A drone's struts stand on its floats, and each strut's top must be held under a folding arm. Origin: the strut's axis at the underside of the arm's clamp, x outboard along the arm.

The clamp has M5 threads at (±10, ±24). The strut is 35 mm in diameter. Its plastic-capped top, edge sloped at 30°, stands 20 mm below the clamp, and an 8 mm lock pin crosses it along x at 60 mm below.

With the pin out, the arm folds sideways and the strut stays put. It has to leave toward +y, turned 4.5° toward -x. Coming back, the arm may droop 7 mm and must lift itself onto the strut.

Loads are 540 N upward at touchdown and 200 N sideways. The first 7 mm below the clamp lie in a 65 mm round opening of the motor pod. Cables need the space beyond x = -23. Water must drain. We build 240 a year.

The strut needs a roof to push on, a bore to guide it and one open side. Most of that is round, so I turn it from 6061 and mill the rest.

The rim is 64 mm, to pass the pod's opening, and a cone narrows it to a 42 mm collar, which ends 70 mm below the clamp. The bore is 35.2 mm, and its roof lies 20 mm down where the strut's cap arrives. Touchdown load goes into that roof and not into the pin. The bore is open below and at one side, so water runs out. A 20 mm hole goes through the roof.

The side toward +y is cut away to the strut's width, turned by 4.5°, and flares at 45°. From 16 mm off the axis the roof rises outward at 30°, about 8.5 mm by its edge, so a drooping arm rides up the sloped cap.

A flat at x = -21.5 clears the cables. Four 5.5 mm holes with 12 mm pockets take the M5 screws, and an 8 mm cross hole takes the pin. The part is anodised.

The part in OpenSCAD (millimetres):

```openscad
// Strut socket.

$fn = 180;
eps = 0.01;

CLEAR_5 = 5.5;
CLAMP_HOLES = [for (x = [-10, 10], y = [-24, 24]) [x, y]];
LEAD_IN = 0.5;
STRUT_D = 35;
STRUT_PLAY = 0.1;
SOCKET_D = 64;
SOCKET_RIM = 8;
SOCKET_CONE = 42;
SOCKET_L = 70;
COLLAR_D = 42;
SOCKET_FLOOR = 20;
SOCKET_DRAIN = 20;
SOCKET_PIN = 60;
SOCKET_FLAT = 21.5;
SOCKET_SEAT = 6;
SOCKET_BORE = 12;
SOCKET_SCALLOPS = 1.06 * CLAMP_HOLES;
// the side through which the strut leaves when the arm folds
SOCKET_MOUTH = 9.5;
SOCKET_SKEW = 4.5;
RAMP_START = 16;
RAMP_ANGLE = 30;
STRUT_PIN_D = 8;

STRUT_BORE = STRUT_D / 2 + STRUT_PLAY;

module socket_body() {
    rotate_extrude()
        polygon([
            // outside
            [COLLAR_D / 2 - LEAD_IN, -SOCKET_L],
            [COLLAR_D / 2, -SOCKET_L + LEAD_IN],
            [COLLAR_D / 2, -SOCKET_CONE],
            [SOCKET_D / 2, -SOCKET_RIM],
            [SOCKET_D / 2, 0],
            // inside
            [SOCKET_DRAIN / 2, 0],
            [SOCKET_DRAIN / 2, -SOCKET_FLOOR],
            [STRUT_BORE, -SOCKET_FLOOR],
            [STRUT_BORE, -SOCKET_L + 1],
            [STRUT_BORE + 1, -SOCKET_L]
        ]);
}

module socket_gate() {
    half = STRUT_BORE + 0.1;
    translate([0, 0, -SOCKET_FLOOR])
        mirror([0, 0, 1])
            linear_extrude(SOCKET_L - SOCKET_FLOOR + eps)
                polygon([
                    [half, 0],
                    [half, SOCKET_MOUTH],
                    [half + SOCKET_D, SOCKET_MOUTH + SOCKET_D],
                    [-half - SOCKET_D, SOCKET_MOUTH + SOCKET_D],
                    [-half, SOCKET_MOUTH],
                    [-half, 0]
                ]);
}

module socket_ramp() {
    rim = SOCKET_D / 2 + 2;
    rotate([90, 0, 90])
        linear_extrude(SOCKET_D, center = true)
            polygon([
                [RAMP_START, -SOCKET_FLOOR],
                [RAMP_START, -SOCKET_FLOOR - eps],
                [rim, -SOCKET_FLOOR - eps],
                [rim, (rim - RAMP_START) * tan(RAMP_ANGLE) - SOCKET_FLOOR]
            ]);
}

difference() {
    socket_body();

    // flat side
    translate([-SOCKET_D, -SOCKET_D, -SOCKET_L - eps])
        cube([SOCKET_D - SOCKET_FLAT, 2 * SOCKET_D, SOCKET_L + 2 * eps]);

    rotate([0, 0, SOCKET_SKEW]) {
        socket_gate();
        socket_ramp();
    }

    // clamp screws
    for (p = CLAMP_HOLES)
        translate([p[0], p[1], -SOCKET_L])
            cylinder(d = CLEAR_5, h = SOCKET_L + eps);

    // room for the screw heads
    for (p = SOCKET_SCALLOPS)
        translate([p[0], p[1], -SOCKET_SEAT - SOCKET_L])
            cylinder(d = SOCKET_BORE, h = SOCKET_L);

    // strut pin
    translate([-SOCKET_D / 2, 0, -SOCKET_PIN])
        rotate([0, 90, 0])
            cylinder(d = STRUT_PIN_D, h = SOCKET_D);
}
```
